Four transistors and a rectifier in a rack power supply give off up to 150 W. This part passes that heat to forced air and carries their circuit board. Datum: its centre in plan, x across, y towards the fans, heights from the floor.

- Floor studs: M4 at (±87, ±80).
- On top: transistors, M3, at x −28, −4, 20 and 44, y 10; rectifier, M4, at (−60, 7); board spacers, M3, at (±52, −95), (±36, 55.5), (−36, −46) and (68, −1); an air baffle, M3, at (±60, 89.5).
- Above it: 10 mm spacers, a 1.6 mm board, 40 mm components and 5 mm of free air, below a film at 84.75 mm.
- A temperature sensor, M3, on the right side at y 12.
- Air: 48 m³/h along y, from a room at 35 °C.
- Seats at 75 °C or less.
- Room: x −98 to 94, y −105 to 100.5.
- 300 a year.

The stack above leaves 84.75 − 5 − 40 − 1.6 − 10 = 28.15 mm, so the sink is 28 mm high. Its fins hang down and its flat 6 mm base faces up, ready for the semiconductors.

The section is the same along the whole air path, which suits a 6063 extrusion sawn to 200 mm, then drilled and tapped. The 3 mm side legs and outward feet are part of the section, so it bolts to the floor studs without brackets.

Nineteen fins, 2.5 mm thick at 8 mm pitch, stop 1 mm above the floor. They give 19 × 2 × 21 × 200 mm = 0.16 m². With an assumed 35 W/m²K, 150 W needs 27 K. The air itself warms by about 9 K, so I expect 71 °C at the seats, to be tested.

The pitch also puts every tapped hole in the top face midway between two fins, where a drill can break through. The sensor's hole is 11 mm deep in the edge of the base.

The model, in CadQuery:

```python
"""Heat sink."""

import cadquery as cq

SHEET = 1.5
M4_CLEAR = 4.5
SINK_X, SINK_Y, SINK_W, SINK_L, SINK_H, SINK_BASE = -35, 200, 160, 200, 28, 6
FIN_T, FIN_PITCH, FIN_COUNT, SINK_LEG, SINK_FOOT = 2.5, 8, 19, 3, 13
SINK_TOP, SINK_FRONT = SHEET + SINK_H, SINK_Y + SINK_L / 2
SINK_STUDS = [(SINK_X + x, SINK_Y + y) for x in (-87, 87) for y in (-80, 80)]
GUIDE_SCREWS = [(SINK_X + x, SINK_FRONT - 10.5) for x in (-60, 60)]
THERMISTOR_AT, THERMISTOR_TAP = cq.Vector(SINK_X + SINK_W / 2, 212, SINK_TOP - SINK_BASE / 2), 11
SPACER_H = 10
POWER_AT = (SINK_X, 198, SINK_TOP + SPACER_H)
POWER_HOLES = [(-52, -93), (52, -93), (-36, 57.5), (36, 57.5), (-36, -44), (68, 1)]
IGBTS = [(-28 + 3 * FIN_PITCH * k, 12) for k in range(4)]
RECTIFIER = (-60, 9)


def about(centre, points):
    """Points given about a centre, in the centre's own frame."""
    x, y, *_ = centre
    return [(x + i, y + j) for i, j in points]


SINK_TAPS = about(POWER_AT, POWER_HOLES + IGBTS) + GUIDE_SCREWS


def own(points):
    return about((-SINK_X, -SINK_Y), points)


base = (
    cq.Workplane("XY", origin=(0, 0, SINK_H))
    .rect(SINK_W, SINK_L)
    .extrude(-SINK_BASE)
)
fins = (
    cq.Workplane("XY", origin=(0, 0, SINK_H))
    .rarray(FIN_PITCH, 1, FIN_COUNT, 1)
    .rect(FIN_T, SINK_L)
    .extrude(-(SINK_H - 1))
)
legs = (
    cq.Workplane("XY")
    .rarray(SINK_W - SINK_LEG, 1, 2, 1)
    .rect(SINK_LEG, SINK_L)
    .extrude(SINK_H)
)
feet = (
    cq.Workplane("XY")
    .rarray(SINK_W + SINK_FOOT, 1, 2, 1)
    .rect(SINK_FOOT, SINK_L)
    .extrude(SINK_LEG)
)
sink = base.union(fins).union(legs).union(feet)

# tapped through the base, between the fins
top = cq.Workplane("XY", origin=(0, 0, SINK_H))
taps = top.pushPoints(own(SINK_TAPS)).circle(3 / 2).extrude(-SINK_BASE)
rectifier_tap = (
    top.pushPoints(own(about(POWER_AT, [RECTIFIER]))).circle(4 / 2).extrude(-SINK_BASE)
)
studs = cq.Workplane("XY").pushPoints(own(SINK_STUDS)).circle(M4_CLEAR / 2).extrude(SINK_LEG)
thermistor = (
    cq.Workplane("YZ", origin=(THERMISTOR_AT - cq.Vector(SINK_X, SINK_Y, SHEET)).toTuple())
    .circle(1.5)
    .extrude(-THERMISTOR_TAP)
)

result = sink.cut(taps).cut(rectifier_tap).cut(studs).cut(thermistor)
```
